This is the body of a small servo, 40.7×20.2 mm in outline, between a lower joint at height 3.5 and an upper one at 25.2 (heights from the servo's floor, y from the case's middle). From below it takes a 17.1×18 motor at y −10.2 (face at 21.4, boss 6.15×1.6, two M2 holes 10.2 apart), an 11×11×4.5 potentiometer at y 10.35 (face at 21.4, bush 4.5×1.2, 3 mm shaft upward) with its 2×5 thread-forming screw at y 2.95 (6 mm washer head, seated at 16.9), a board with its top at 3.1, a 5.8 mm wide grommet reaching 3.8 at the +y end, and four 2 mm screws passing at ±7.65, ±17.9. Above, it holds 1.5 mm gear pins starting at 21.8 (y −0.9) and 27.1 (y −10.2), and a 5×8×2.5 bearing at 25.6 round the potentiometer's shaft, loaded 90 N sideways; a 15.9 mm gear turns from 23.3 on the first pin, a hollow gear of 7 mm bore covers the motor's 3.84 mm pinion up to 30.35, and 100,000 are needed yearly. At the lower joint the bottom cover's lip stands inside the walls, up to 3.9 and in to x ±8.07; at the upper one the top case has a rebate for a lip on this part, 0.54 in from the outline and up to 26.1.

Motor, pins and bearing set the gear centres, so one moulding holds a seat for each. PBT-GF30 is stiff and takes up little moisture, which keeps those centres.

A deck 1.6 mm thick, with its top at 23.0, parts the gears from the motor bay. The motor's boss is a push fit in the deck, and a curved cradle guides the can. Over the pinion stands a hood 6.4 mm across at its top, small enough for the hollow gear to turn round it. It is open on the side where the 15.9 mm gear meshes, and carries the upper pin in a boss. Both pin sockets are 1.485 mm, for a press fit.

The bearing sits on a hollow post of 4.99 mm, braced to both walls, with the potentiometer's shaft inside. Ribs key the potentiometer's body and run on down as ledges for the board. The long screw holes are cored from both ends, so each core pin is only half as long.

CAD program (CadQuery, mm):

```python
"""Middle case."""

import math
import cadquery as cq

CASE_L = 40.7
CASE_W = 20.2
CORNER_R = 1.0
DRAFT = 0.6
LOWER_SEAM, UPPER_SEAM = 3.5, 25.2
LIP_INSET, LIP_T, LIP_H, LIP_PLAY = 0.6, 0.85, 0.9, 0.06
LIP_TOP = UPPER_SEAM + LIP_H
LEAD_IN = 0.3  # chamfer at seats and sockets
DECK_Z, DECK_T = 23.0, 1.6
DECK_UNDER = DECK_Z - DECK_T
BAY_WALL = 1.17  # at the lower seam, measured from the case's full size
RIB_T = 1.1
COVER_LIP_T = 0.8
COVER_LIP_H = 0.4
COVER_PLAY = 0.25
SCREW_X = 7.65
SCREW_Y = 17.9
SCREW_CLEAR_D, SCREW_PILOT_D = 2.2, 1.65
SCREW_BOSS_R = 2.0
CORNERS = [(sx * SCREW_X, sy * SCREW_Y) for sx in (-1, 1) for sy in (-1, 1)]
FIRST_WHEEL_TIP_D = 15.92
PIN_CENTRES, OUTPUT_CENTRES = 9.3, 11.25
OUTPUT_Y = CASE_L / 2 - 10
CENTRE_Y = OUTPUT_Y - OUTPUT_CENTRES
MOTOR_Y = CENTRE_Y - PIN_CENTRES
WHEEL_GAP = 0.45
TIP_ROOM = 0.3
FIRST_WHEEL_T = 1.0
FIRST_Z = DECK_Z + 0.3
SECOND_Z = FIRST_Z + FIRST_WHEEL_T + WHEEL_GAP
HAT_ROOM_H = 5.6
DIMPLE_D = 1.6
FIRST_DIMPLE_X = 3.4
SCAR_GROOVE_DEPTH = 0.2  # in the deck, under the first gear's dimple
FIRST_GEAR_SLIDE = 0.55  # it is lowered beside the hood and slid into mesh
PIN_D = 1.5
PIN_PRESS = 0.015
CENTRE_PIN_Z, SHORT_PIN_Z = DECK_UNDER + 0.4, 27.1
PIN_BOSS_D = 3.3
HOOD_D, HOOD_BORE, HOOD_ROOF_Z, HOOD_TOP_Z, PLINTH_D, PLINTH_Z = 6.4, 4.7, 26.1, 27.2, 8.2, 23.9
LOWER_BEARING_BORE, LOWER_BEARING_WIDTH, LOWER_BEARING_INNER_RING = 5, 2.5, 5.8
LOWER_BEARING_Z = 25.6
BEARING_SLIP = 0.01
MOTOR_D, MOTOR_L, MOTOR_BOSS_D, MOTOR_BOSS_H = 17.1, 18, 6.15, 1.6
MOTOR_HOLE_PITCH = 10.2
MOTOR_TAG_BASE = 0.3
MOTOR_SCREW_HEAD_D = 3.0
MOTOR_SCREW_Z = DECK_UNDER + 2
MOTOR_HOLES = [(s * MOTOR_HOLE_PITCH / 2, MOTOR_Y) for s in (-1, 1)]
MOTOR_SEAT_D = MOTOR_BOSS_D  # a push fit, which sets the first mesh
CRADLE_DEPTH, CRADLE_TIE_Y = 8, MOTOR_Y + 5.5
POT_W, POT_H, POT_BUSH_D, POT_BUSH_H = 11, 4.5, 4.5, 1.2
POT_SHAFT_D = 3
POT_Z = DECK_UNDER - POT_H
POT_SCREW_Y, POT_SCREW_L, POT_SCREW_HEAD_D = OUTPUT_Y - POT_W / 2 - 1.9, 5, 6
POT_BOSS_R, POT_BOSS_SETBACK = 1.75, 0.2
POT_RIB_YS = (OUTPUT_Y - 3.8, OUTPUT_Y + 1.4)
BOARD_TOP = DECK_UNDER - MOTOR_L - MOTOR_TAG_BASE
LEDGE_X = 6.7
LEAD_Z = 2.5
NOTCH_W = 5.5
NOTCH_H = 2.3


def level(z):
    return cq.Workplane("XY", origin=(0, 0, z))


def lean(height, angle=DRAFT):
    return height * math.tan(math.radians(angle))


def corners(z, radius):
    """The case's four corners at height z, as far in as radius round the screws."""
    centres = [(x + math.copysign(radius, x), y + math.copysign(radius, y)) for x, y in CORNERS]
    outline = cq.Sketch().push(centres).rect(4 * radius, 4 * radius).reset().vertices().fillet(radius)
    return level(z).placeSketch(outline)


def plan(z, inset=0.0):
    """The case's outline at height z, moved in by inset."""
    outline = cq.Sketch().rect(CASE_W - 2 * inset, CASE_L - 2 * inset).vertices().fillet(max(CORNER_R - inset, 0.5))
    return level(z).placeSketch(outline)


def room(z, inset, boss_r, height, angle=0.0):
    """The space inside the walls from z up, less the four screw bosses, its sides leaning in by angle."""
    bosses = corners(z, boss_r).extrude(height, taper=-angle)
    return plan(z, inset).extrude(height, taper=angle).cut(bosses)


def cone(bottom_r, top_r, height, x, y, z):
    """An upright cone standing on (x, y, z)."""
    return cq.Workplane(obj=cq.Solid.makeCone(bottom_r, top_r, height, cq.Vector(x, y, z)))


def turned(points, y=0.0):
    """A closed (radius, z) outline, revolved about the upright axis at y."""
    return cq.Workplane("XZ", origin=(0, y, 0)).polyline(points).close().revolve(360, (0, 0, 0), (0, 1, 0))


def socket(diameter, mouth, floor, y=0.0):
    """A straight hole from mouth to floor, with its lead-in."""
    r, way = diameter / 2, math.copysign(1, floor - mouth)
    return turned([(0, mouth), (r + LEAD_IN / 2, mouth), (r, mouth + way * LEAD_IN), (r, floor), (0, floor)], y)


FIRST_GEAR_ROOM_R = FIRST_WHEEL_TIP_D / 2 + TIP_ROOM
COVER_ROOM_INSET = BAY_WALL + LIP_PLAY + COVER_LIP_T


def hood():
    """Seats of the motor screws, hood over the pinion on its plinth, and boss of the short pin."""
    boss_h = SECOND_Z + HAT_ROOM_H - HOOD_ROOF_Z
    hood_h = HOOD_TOP_Z - PLINTH_Z
    return (
        level(DECK_Z).center(0, MOTOR_Y).circle(PLINTH_D / 2).extrude(PLINTH_Z - DECK_Z)
        .cut(level(DECK_Z).pushPoints(MOTOR_HOLES).circle(MOTOR_SCREW_HEAD_D / 2 + 0.15).extrude(PLINTH_Z - DECK_Z))
        .union(level(DECK_Z).pushPoints(MOTOR_HOLES).circle(MOTOR_SCREW_HEAD_D / 2 + 0.4).extrude(MOTOR_SCREW_Z - DECK_Z))
        .union(cone(HOOD_D / 2 + lean(hood_h, 2), HOOD_D / 2, hood_h, 0, MOTOR_Y, PLINTH_Z))
        .cut(cone(FIRST_GEAR_ROOM_R, FIRST_GEAR_ROOM_R + lean(5, 1), 5, 0, CENTRE_Y, DECK_Z))
        .union(cone(PIN_BOSS_D / 2 + lean(boss_h), PIN_BOSS_D / 2, boss_h, 0, MOTOR_Y, HOOD_ROOF_Z))
    )


def pinion_room():
    """The seat for the motor's boss and the room over it."""
    seat_r, seat_top = MOTOR_SEAT_D / 2, DECK_UNDER + MOTOR_BOSS_H + 0.2
    return turned([(0, DECK_UNDER), (seat_r + LEAD_IN, DECK_UNDER), (seat_r, DECK_UNDER + LEAD_IN), (seat_r, seat_top), (HOOD_BORE / 2, seat_top),
                   (HOOD_BORE / 2 - lean(HOOD_ROOF_Z - seat_top, 4), HOOD_ROOF_Z), (0, HOOD_ROOF_Z)], MOTOR_Y)


cradle_r, post_r = MOTOR_D / 2 + 0.15, (LOWER_BEARING_BORE - BEARING_SLIP) / 2
post_top, bush_r = LOWER_BEARING_Z + LOWER_BEARING_WIDTH - 0.1, POT_BUSH_D / 2 + 0.05
rib_end = CASE_W / 2 - 0.8

# walls and upper lip
case = plan(UPPER_SEAM).extrude(LOWER_SEAM - UPPER_SEAM, taper=DRAFT)
case = case.union(plan(UPPER_SEAM, LIP_INSET).extrude(LIP_H).faces(">Z").edges().chamfer(0.15))

# gear deck and the bay under it
case = case.cut(room(DECK_Z, LIP_INSET + LIP_T, SCREW_BOSS_R + 0.1, LIP_TOP - DECK_Z))
case = case.cut(room(LOWER_SEAM, BAY_WALL, SCREW_BOSS_R, DECK_UNDER - LOWER_SEAM, DRAFT))

# motor cradle, tied to both walls
cradle_foot, cradle_lean = DECK_UNDER - CRADLE_DEPTH, lean(CRADLE_DEPTH)
cradle = (
    cone(cradle_r + RIB_T - cradle_lean, cradle_r + RIB_T, CRADLE_DEPTH, 0, MOTOR_Y, cradle_foot)
    .union(level(DECK_UNDER).center(0, CRADLE_TIE_Y + RIB_T / 2).rect(2 * rib_end, RIB_T).extrude(-CRADLE_DEPTH, taper=DRAFT))
    .intersect(level(DECK_UNDER).center(0, CRADLE_TIE_Y + CASE_L / 2).rect(CASE_W, CASE_L).extrude(-CRADLE_DEPTH, taper=DRAFT))
    .cut(cone(cradle_r + cradle_lean, cradle_r, CRADLE_DEPTH, 0, MOTOR_Y, cradle_foot))
)
case = case.union(cradle)

# four ribs key the potentiometer, and run on inside the cover's lip as ledges for the board
lip_top, ledge_end = LOWER_SEAM + COVER_LIP_H + COVER_PLAY, CASE_W / 2 - COVER_ROOM_INSET - 0.05
for inner, outer, foot in ((POT_W / 2 + 0.08, rib_end, POT_Z + 0.5), (LEDGE_X, rib_end, lip_top), (LEDGE_X, ledge_end + lean(DECK_UNDER - lip_top) - 0.1, BOARD_TOP)):
    ribs = (
        level(DECK_UNDER)
        .pushPoints([(side * (inner + outer) / 2, y) for side in (-1, 1) for y in POT_RIB_YS])
        .rect(outer - inner, RIB_T + 0.1)
        .extrude(foot - DECK_UNDER, taper=DRAFT)
    )
    case = case.union(ribs)

# boss for the potentiometer's screw, set back so that the washer head bears on the potentiometer and on a heel
case = case.union(cone(POT_BOSS_R, POT_BOSS_R + lean(POT_H), POT_H - POT_BOSS_SETBACK, 0, POT_SCREW_Y, POT_Z + POT_BOSS_SETBACK))
heel_l = POT_SCREW_HEAD_D / 2 - 0.8
heel = level(DECK_UNDER).center(0, POT_SCREW_Y - POT_BOSS_R + 0.3 - heel_l / 2).rect(RIB_T + 0.4, heel_l).extrude(-POT_H, taper=DRAFT)
case = case.union(heel)
case = case.cut(socket(SCREW_PILOT_D, POT_Z + POT_BOSS_SETBACK, POT_Z + POT_SCREW_L + 0.5, POT_SCREW_Y))

# hollow post for the lower bearing, braced to both walls
case = case.union(level(DECK_Z).center(0, OUTPUT_Y).rect(2 * rib_end - 0.6, RIB_T).extrude(1.2))
case = case.union(turned([(0, DECK_Z), (LOWER_BEARING_INNER_RING / 2, DECK_Z), (LOWER_BEARING_INNER_RING / 2, LOWER_BEARING_Z), (post_r, LOWER_BEARING_Z),
                          (post_r, post_top - LEAD_IN), (post_r - LEAD_IN / 2, post_top), (0, post_top)], OUTPUT_Y))
case = case.cut(turned([(0, DECK_UNDER), (bush_r + LEAD_IN, DECK_UNDER), (bush_r, DECK_UNDER + LEAD_IN), (bush_r, DECK_UNDER + POT_BUSH_H + 0.1),
                        (POT_SHAFT_D / 2 + 0.17, DECK_UNDER + POT_BUSH_H + 0.1), (POT_SHAFT_D / 2 + 0.1, post_top), (0, post_top)], OUTPUT_Y))
case = case.cut(
    level(DECK_Z).center(0, CENTRE_Y + FIRST_GEAR_SLIDE).circle(FIRST_WHEEL_TIP_D / 2 + 0.1).extrude(LOWER_BEARING_Z - DECK_Z)
)  # the first gear's way in

# hood, thrust pad in its groove, and the sockets of both pins
case = case.union(hood()).cut(pinion_room())
groove = level(DECK_Z - SCAR_GROOVE_DEPTH).center(0, CENTRE_Y).circle(FIRST_DIMPLE_X + DIMPLE_D / 2).extrude(SCAR_GROOVE_DEPTH)
pad = level(DECK_Z - SCAR_GROOVE_DEPTH).center(0, CENTRE_Y).circle(PIN_BOSS_D / 2 + 0.3).extrude(FIRST_Z - DECK_Z + SCAR_GROOVE_DEPTH)
case = case.cut(groove).union(pad)
for y, mouth, floor in ((MOTOR_Y, SECOND_Z + HAT_ROOM_H, SHORT_PIN_Z), (CENTRE_Y, FIRST_Z, CENTRE_PIN_Z)):
    case = case.cut(socket(PIN_D - PIN_PRESS, mouth, floor, y))

# holes for the motor screws, and for the case screws, cored from both ends
case = case.cut(level(DECK_UNDER).pushPoints(MOTOR_HOLES).circle(SCREW_CLEAR_D / 2).extrude(MOTOR_SCREW_Z - DECK_UNDER))
reach = (LIP_TOP - LOWER_SEAM) / 2
for x, y in CORNERS:
    case = case.cut(cone(SCREW_CLEAR_D / 2, SCREW_CLEAR_D / 2 + lean(reach), reach, x, y, LOWER_SEAM + reach))
    case = case.cut(cone(SCREW_CLEAR_D / 2 + lean(reach), SCREW_CLEAR_D / 2, reach, x, y, LOWER_SEAM))

# notch for the grommet
case = case.cut(cq.Workplane("XY").box(NOTCH_W, 4, NOTCH_H).translate((0, CASE_L / 2, LEAD_Z)))

result = case
```
